A palm-sized rock crawler has two upright frame sides. This part ties their rear ends together at the top, where the rear shocks push.

Datum: the centre of the rear screw hole in a frame side; x forward, z up.
- Inner faces of the sides are 23 mm apart; each side is 2.8 mm thick here, but only 1.6 mm in its top 0.4 mm.
- Each side offers an M1.4 screw at the datum, reaching 2.8 mm inward, and a peg 1.6 mm across and 1.4 mm long at x 4.5, z 1.5.
- The sides' top edge is level at z 2.8, from x −2.8 to 14.2.
- A shock pushes up on each side with up to 13 N after a fall, at x 10.5, z −2, 5 mm outboard of the inner face.
- Outdoor use, dust and knocks from above.
- 20,000 a year.

The shock load tips each frame side with 13 × 5 = 65 N mm, so the bridge is mainly a short beam in bending. I mould it in glass-filled nylon.

The plate lies on the top edges and reaches 0.4 mm past the sides' outer faces. Its middle is narrowed to 8.4 mm and its top is crowned, about 1.8 mm thick there on average: 65 / (8.4 × 1.8² / 6) = 14 MPa, which is low for this material.

Below the plate a lug stands against each inner face, 2.8 mm thick so that the screw threads through all of it. A 1.1 mm hole takes the thread. A 1.7 mm hole takes the peg, which stops the side from turning about its single screw. Plate and lugs part on the underside, and one slide per lug cores both holes.

The model, in FreeCAD:

```python
"""Rear bridge. The brief's datum lies at x = -50.2, z = 40.4 here; y = 0 is midway between the frame sides."""

import math
import FreeCAD as App
import Part
from FreeCAD import Vector

DRAFT = 1
SCREW_D = 1.4
PILOT = 1.1
ENGAGED = 2 * SCREW_D
FRAME_PEG_D = 1.6
FRAME_PEG_HOLE = FRAME_PEG_D + 0.1
FRAME_Y = 11.5
TOWER_T = ENGAGED
LUG_T = ENGAGED
REAR_TOP = 43.2
REAR_BRIDGE_FIX = [(-50.2, 40.4), (-45.7, 41.9)]


def outline(*corners):
    """A polygon; a third number rounds its corner."""
    points = [Vector(c[0], c[1], 0) for c in corners]
    edges = []
    ends = []
    for i, (x, y, *radius) in enumerate(corners):
        p = points[i]
        if radius:
            r = radius[0]
            u = (points[i - 1] - p).normalize()
            v = (points[(i + 1) % len(points)] - p).normalize()
            half_angle = u.getAngle(v) / 2
            t = r / math.tan(half_angle)
            start, end = p + u * t, p + v * t
            middle = p + (u + v).normalize() * (r / math.sin(half_angle) - r)
            ends.append((start, end, Part.Arc(start, middle, end).toShape()))
        else:
            ends.append((p, p, None))
    for i, (start, end, arc) in enumerate(ends):
        if arc:
            edges.append(arc)
        edges.append(Part.makeLine(end, ends[(i + 1) % len(ends)][0]))
    return Part.Face(Part.Wire(edges))


def mirrored(*corners):
    """The corners of an outline that is symmetric about its first axis, from those of one half."""
    return [*corners, *[(x, -y, *r) for x, y, *r in reversed(corners)]]


def across(sketch, half=30):
    """Extrudes an (x, z) sketch to both sides of y = 0."""
    profile = sketch.rotated(Vector(0, 0, 0), Vector(1, 0, 0), 90)
    return profile.translated(Vector(0, -half, 0)).extrude(Vector(0, 2 * half, 0))


def lug_section(x0, x1, z, inset=0, c=0.25):
    """A lug's section at z, with broken inner corners; inset moves all its sides inward but the one on the frame."""
    x0, x1, y0 = x0 + inset, x1 - inset, FRAME_Y - LUG_T + inset
    c -= inset * (2 - math.sqrt(2))
    corners = [(x0, FRAME_Y), (x0, y0 + c), (x0 + c, y0), (x1 - c, y0), (x1, y0 + c), (x1, FRAME_Y)]
    points = [Vector(x, y, z) for x, y in corners]
    return Part.makePolygon(points + points[:1])


def make_lugs(fixing, top, bottom):
    """A cross member's lugs between the frame sides, with holes for a screw and a peg."""
    xs = sorted(x for x, z in fixing)
    x0, x1 = xs[0] - 1.5, xs[-1] + 1.5
    inset = (top - bottom) * math.tan(math.radians(DRAFT))
    lug = Part.makeLoft([lug_section(x0, x1, top), lug_section(x0, x1, bottom, inset)], True, True)
    for (x, z), diameter in zip(fixing, (PILOT, FRAME_PEG_HOLE)):
        lug = lug.cut(Part.makeCylinder(diameter / 2, 30, Vector(x, 0, z), Vector(0, 1, 0)))
    return [lug, lug.mirror(Vector(0, 0, 0), Vector(0, 1, 0))]


def make_rear_bridge():
    edge = FRAME_Y + TOWER_T + 0.4
    plan = outline(*mirrored((-50, 10, 3), (-54, 11.8, 0.6), (-54, edge, 1), (-36.4, edge, 1), (-36.4, 11.8, 0.6), (-41.6, 9.6, 3)))
    bridge = plan.translated(Vector(0, 0, REAR_TOP)).extrude(Vector(0, 0, 3))
    profile = outline((-55, REAR_TOP), (-55, REAR_TOP + 1), (-43.5, REAR_TOP + 2.3, 25), (-35.5, REAR_TOP + 0.6), (-35.5, REAR_TOP))
    bridge = bridge.common(across(profile))
    return bridge.multiFuse(make_lugs(REAR_BRIDGE_FIX, REAR_TOP, 38.8)).removeSplitter()


result = make_rear_bridge()
Part.show(result)
```
